Two carriers of a planetary reducer turn face to face at different speeds, 150 and 750 rpm. Something must keep their steel faces apart.

- The gap between the carriers is 0.5 mm. The rear one floats along the axis and should keep about 0.2 mm of play here.
- Both are 34 mm across; their faces hold sunk screws and pin ends.
- The rear carrier's 14 mm hub passes through the gap.
- Around the gap stands a fixed ring gear, with 35 mm across its tooth tips.
- The gears are straight, so the thrust is little more than the weight of the floating stage. Everything runs in grease.
- It is laid in loose before the rear carrier is fitted, and has to find its own centre.
- 1,500 pieces a year.

With 0.5 mm of gap and 0.2 mm of play wanted, the washer is 0.3 mm thick. Spring steel strip is sold hard and flat at that thickness, so the washer needs only laser cutting and deburring. A burr left on its edges would score the carriers' faces and take up play.

It could be centred on the hub or on the ring. The hub arrives only after the washer, so the ring's tooth tips do it. The outside is 34.6 mm, which leaves 0.2 mm all round and covers the whole 34 mm faces. The bore is 14.6 mm, 0.3 mm clear of the hub all round. As that is more than the play outside, the washer meets the ring before it can touch the hub.

The wide face bridges the sunk screws and pin ends.

CAD program (build123d, mm):

```python
"""Front thrust washer."""

from build123d import *

RING_TIP_D = 35
THRUST_T = 0.3
THRUST_PLAY, THRUST_ROOM = 0.4, 0.6  # on the diameter: the ring's tooth tips centre the washer, and it clears the hub that passes through it
HUB_D = 14
FRONT_THRUST = HUB_D + THRUST_ROOM, RING_TIP_D - THRUST_PLAY


def washer(bore, outside, thick):
    with BuildPart() as disc:
        with BuildSketch():
            Circle(outside / 2)
            Circle(bore / 2, mode=Mode.SUBTRACT)
        extrude(amount=thick)
    return disc.part


result = washer(*FRONT_THRUST, THRUST_T)
```
